- Carries one side of a sliding tray in a vacuum oven. Two pairs give two tray heights.
- Datum, mm: the chamber's middle plane, and the tray's underside as height 0.
- Chamber wall: flat, inner face at x 95.5, 287 long. The seams at both its ends are welded from inside.
- Tray: 185.6 wide, 274 long, sides turned up 8. At its rear edge a neck reaches x ±77.5, and below it two ears reach x ±88, their tops at height -2.9. The ears must catch under the ledges, so that the drawn tray stays level.
- Jars 65 across, two abreast, stand on the lower tray and pass between the upper ledges.
- Load: 4 kg on the front 130 of the tray, drawn out that far, with the ears 143 behind the ledge's front end.
- Up to 200 °C in vacuum, with water and alcohol vapour; wiped clean.
- 1,600 a year.

The ledge has to hold the tray up, and hold its ears down when the tray is drawn. A plain angle does both: the tray slides on top and the ears run underneath. It is 1.9 mm stainless 304, laser-cut, folded, stitch-welded to the wall and passivated with the chamber.

The shelf is 16 mm wide. It ends 2 mm outside the tray's neck and covers 8.5 mm of each ear. Between the upper pair 159 mm stays free, and two jars need 130 mm. At 1.9 mm thick it leaves the ears 1 mm of play.

The other leg stands up 10 mm and guides the tray's sides with 0.8 mm to spare at each.

With the tray drawn, the front end of each ledge takes 40 x (65 + 143) / 143 / 2 = 29 N. If only 20 mm of its length carried that at the inner edge, it would see 29 x 14.1 / (20 x 1.9² / 6) = 34 MPa.

At 274 mm long, it stops 5 mm short of the front seam and 8 mm short of the rear one, so both can be welded past it.

The part in CadQuery (millimetres):

```python
"""Ledge. Here x = 0 is the wall's inner face, which lies at x 95.5 from the chamber's middle plane; z = 0 is the tray's underside."""

import cadquery as cq

T_LEDGE = 1.9
LEDGE_W = 16
LEDGE_L = 274

# Section of folded sheet; the outer radius is 2 t.
ledge = (
    cq.Workplane("XZ")
    .polyline(
        [
            (-LEDGE_W, -T_LEDGE),
            (0, -T_LEDGE),
            (0, 10),
            (-T_LEDGE, 10),
            (-T_LEDGE, 0),
            (-LEDGE_W, 0),
        ]
    )
    .close()
    .extrude(LEDGE_L / 2, both=True)
)
ledge = ledge.edges(cq.selectors.NearestToPointSelector((-T_LEDGE, 0, 0))).fillet(T_LEDGE)
ledge = ledge.faces(">X").edges("<Z").fillet(2 * T_LEDGE)

result = ledge
```
